This is the upper panel of the guard between a chain flail and the machine behind it. It meets stones thrown at up to 41 m/s and mine fragments.

The panel leans back at 37 degrees from the horizontal. Its lower edge meets a 4 mm lower panel, 24 degrees steeper, along a crease 483 mm above the ground. Measure from that crease and the centre line. The chains sweep 761 mm to each side, and the flail's arms swing past with inner faces at 812 mm. Air hoods behind the panel reach 830 mm above the ground.

Two 4 mm ribs behind it, centred at ±451 mm, have 40 mm tabs centred 315 mm up the slope. Two staples of 8 mm rod, legs 25 mm apart, sit at ±348 mm, 638 mm up. Brackets on the side edges, 575 mm up, each take a spring that pulls up to 0.7 kN. Twenty a year; keep it light.

Hardness matters more here than thickness, so I use 4 mm wear plate of 450 HB, laser-cut and left flat. It weighs about 33 kg; 6 mm would add 16 kg. Whether 4 mm stops the fragments has to be tested.

The width is 1590 mm. That covers the chains' sweep with 34 mm to spare at each side and leaves 17 mm to each arm. The panel runs 655 mm up the slope, so its top edge stands about 877 mm above the ground and screens the hoods.

Two slots of 4.4 × 40.4 mm take the ribs' tabs, which places the ribs for welding. Four 8.4 mm holes take the staples' legs.

The lower edge starts 0.85 mm above the crease. The two panels then touch at their inner edges, and the V that opens outside takes the weld. The plate must be dry and at room temperature for welding.

The part in CadQuery (millimetres):

```python
"""Shield."""

from math import radians, tan
import cadquery as cq

SIDES = (-1, 1)
SHIELD_W = 1590
SHIELD_T = 4
UPPER_L, UPPER_SLOPE = 655, 37
LOWER_SLOPE = 61
RIB_T = 4
RIB_TAB_L = 40
UPPER_STRIP_AT = 315
STAPLE_X = 348
STAPLE_AT = 638
STAPLE_D = 8
STAPLE_R = 12.5
CUT_PLAY = 0.4  # of a cut hole or slot over what is welded in it
STAPLE_HOLE = STAPLE_D + CUT_PLAY
HULL_X = 444
SIDE_T = 2.5
HULL_OUT = HULL_X + SIDE_T
WIDE_WASHER_T = 2.5
RIB_X = HULL_OUT + WIDE_WASHER_T  # the shield's ribs stand clear of the hull, and are packed to it with washers

SEAM = SHIELD_T * tan(radians(LOWER_SLOPE - UPPER_SLOPE) / 2)


def rib_slots(along):
    return (
        cq.Workplane("XY")
        .pushPoints([(s * (RIB_X + RIB_T / 2), along) for s in SIDES])
        .rect(RIB_T + CUT_PLAY, RIB_TAB_L + CUT_PLAY)
        .extrude(SHIELD_T)
    )


shield = (
    cq.Workplane("XY", origin=(0, SEAM, 0))
    .box(SHIELD_W, UPPER_L - SEAM, SHIELD_T, centered=(True, False, False))
    .cut(
        cq.Workplane("XY")
        .pushPoints([(s * STAPLE_X + t * STAPLE_R, STAPLE_AT) for s in SIDES for t in SIDES])
        .circle(STAPLE_HOLE / 2)
        .extrude(SHIELD_T)
    )
    .cut(rib_slots(UPPER_STRIP_AT))
)

result = shield
```
